In a robot that lifts 600 kg carts, this part joins a lifting link to the carrier above it. It hangs under the carrier, a flat 12 mm aluminium plate, and holds a fixed 20 mm pin whose axis lies 22 mm below the carrier's underside. A 15 mm thick link swings on the pin, 1.5 mm from this part's inner face; a cover sheet fixed to the carrier hangs 12.5 mm outside that same face. The link pushes upward and to the rear. At the bottom of the stroke it stands 37° above the horizontal, and brings 3.1 kN up and 4.1 kN rearward. The carrier must drop onto the part from above and find its place. 1,000 a year, two per robot.

The load comes in at a slant, and that shapes the foot. From the pin, the link's line of force meets the carrier 22 / tan 37° = 29 mm further back. The foot reaches 44 mm behind the pin, so the push never lands behind it. The link sits 15 mm inside the lug's middle, though, so the screws must also keep the lug from tipping sideways. Forward it runs 75 mm, to spread the two M6 screws 93 mm apart.

The cover sheet leaves 12.5 mm, so the lug is 12 mm thick. It is laser-cut from S355, skimmed flat, and reamed to 20 mm for a pressed pin, with a 19 mm radius round it.

The M6 threads and a 6 mm dowel hole enter the top edge. The dowel guides the carrier down and backs up the screws' friction. If it took all 4.1 kN, its shear would be 145 MPa, which even an unhardened dowel bears.

The part in CadQuery (millimetres):

```python
"""Front lug in side view: x points forward and y up. The carrier's underside is at y = 254, and the pin's axis at (150, 232). Either face can be the inner one."""

import math
import cadquery as cq

PLATE = 12  # thickness of the lug, and of the carrier
PIN_D = 20
LEAD_IN = 0.5
LINK_R = 19
PIVOT_Y = 150
PIVOT_HIGH = 232
CARRIER_Z = 254
FRONT_LUG_SCREWS = (122, 215)
FRONT_LUG_DOWELS = (185,)
DOWEL_D, DOWEL_L = 6, 20  # diameter and length; one guides the carrier onto this lug
PITCH = {3: 0.5, 4: 0.7, 5: 0.8, 6: 1, 8: 1.25, 12: 1.75}
TAP_DRILL = {3: 2.5, 4: 3.3, 5: 4.2, 6: 5, 8: 6.8, 12: 10.2}


def polar(radius, angle, centre=(0, 0)):
    return centre[0] + radius * math.cos(math.radians(angle)), centre[1] + radius * math.sin(math.radians(angle))


def belt(*discs):
    """The outline that a belt takes anticlockwise round discs (x, y, radius): a negative radius is a hollow corner, 0 a sharp one."""
    pairs = list(zip(discs, discs[1:] + discs[:1]))
    ways = [math.degrees(math.atan2(b[1] - a[1], b[0] - a[0]) + math.asin((a[2] - b[2]) / math.dist(a[:2], b[:2]))) - 90
            for a, b in pairs]
    outline = cq.Workplane("XY").moveTo(*polar(discs[0][2], ways[-1], discs[0]))
    for k, (a, b) in enumerate(pairs):
        if a[2]:
            turn = (ways[k] - ways[k - 1]) % math.copysign(360, a[2])
            outline = outline.threePointArc(polar(a[2], ways[k - 1] + turn / 2, a), polar(a[2], ways[k], a))
        outline = outline.lineTo(*polar(b[2], ways[k], b))
    return outline.close()


FRONT_TOP = (PIVOT_Y, PIVOT_HIGH)


def front_lug_outline():
    return belt((FRONT_LUG_SCREWS[0] - 16, CARRIER_Z, 0), (*FRONT_TOP, LINK_R), (FRONT_LUG_SCREWS[1] + 5, CARRIER_Z - 16, 5), (FRONT_LUG_SCREWS[1] + 10, CARRIER_Z, 0))


# The plate with the pin's hole, which has a lead-in at both ends
piece = (
    front_lug_outline()
    .moveTo(*FRONT_TOP)
    .circle(PIN_D / 2)
    .extrude(PLATE)
    .edges(cq.selectors.RadiusNthSelector(1))
    .chamfer(LEAD_IN)
)

# Blind M6 taps in the top edge. Threads stand at their major diameter.
screw, depth = 6, 9.5
places = [(x, 0) for x in FRONT_LUG_SCREWS]
top_edge = cq.Workplane("XZ", origin=(0, CARRIER_Z, PLATE / 2))
threads = top_edge.pushPoints(places).circle(screw / 2).extrude(depth)
drills = top_edge.pushPoints(places).circle(TAP_DRILL[screw] / 2).extrude(depth + 3 * PITCH[screw])
piece = piece.cut(threads).cut(drills)

# Blind reamed dowel holes in the top edge
radius, depth = DOWEL_D / 2, DOWEL_L - PLATE + 1
for x in FRONT_LUG_DOWELS:
    dowel_hole = (
        cq.Workplane("XY", origin=(x, CARRIER_Z, PLATE / 2))
        .polyline([
            (0, 0),
            (radius + LEAD_IN, 0),
            (radius, -LEAD_IN),
            (radius, -depth),
            (0, -depth - 0.3 * DOWEL_D),  # the drill's point
        ])
        .close()
        .revolve(360, (0, 0), (0, 1))
    )
    piece = piece.cut(dowel_hole)

result = piece
```
